A turning lug draws back the hammer of a wall-tapping robot by pushing on this part, which is fixed to the hammer's nylon rocker. From the rocker's pivot, the rocker has a flat face 12 mm wide with holes for 2.9 mm tapping screws at 8 and 14 mm, the flat ends at 17.5 mm and curves away, and the lug, 8 mm wide, turns about an axis at 36 mm. It pushes with about 3.5 N some 2,900 times an hour, and when a blow finds no wall this part must stop the hammer against the lug softly, with an estimated 18 N at its tip; 120 are needed a year, for dry outdoor use.

Stopping a hammer softly calls for a spring, and a flat one needs no joint. The plate is 0.6 mm spring steel, 12 mm wide like the rocker and 32.5 mm long, and it reaches up to the level of the lug's axis.

It bends where the rocker's flat ends, 18.5 mm below the tip. There 18 N gives 333 N mm, and the section's modulus is 12 x 0.6²/6 = 0.72 mm³, so the stress is about 460 MPa. Ordinary lifting makes only 90 MPa. Tempered strip should bear both for long, but its life is to be tested.

A hole at the bend would raise that stress. The upper 3.1 mm hole therefore ends 2 mm below it.

The outline is cut by laser from strip that is already tempered, so nothing warps in hardening. Tumbling takes off the burrs from which cracks start, and zinc flake protects the steel without the hydrogen that plating brings.

The part in build123d (millimetres):

```python
"""First spring plate."""

from build123d import *

BOLT_HOLE = 3.1  # a close hole for a 2.9 mm tapping screw
STRIKER = (-17, 36)
LEAF_T, LEAF_W = 0.6, 12
FIRST_SCREWS = (8, 14)
LEAF_END = 4.5
low = FIRST_SCREWS[0] - LEAF_END
high = STRIKER[1]
holes = [(y, BOLT_HOLE) for y in FIRST_SCREWS]

with BuildPart() as plate:
    with BuildSketch():
        with Locations((0, (low + high) / 2)):
            RectangleRounded(LEAF_W, high - low, 1.5)
        for y, d in holes:
            with Locations((0, y)):
                Circle(d / 2, mode=Mode.SUBTRACT)
    extrude(amount=LEAF_T)

result = plate.part
```
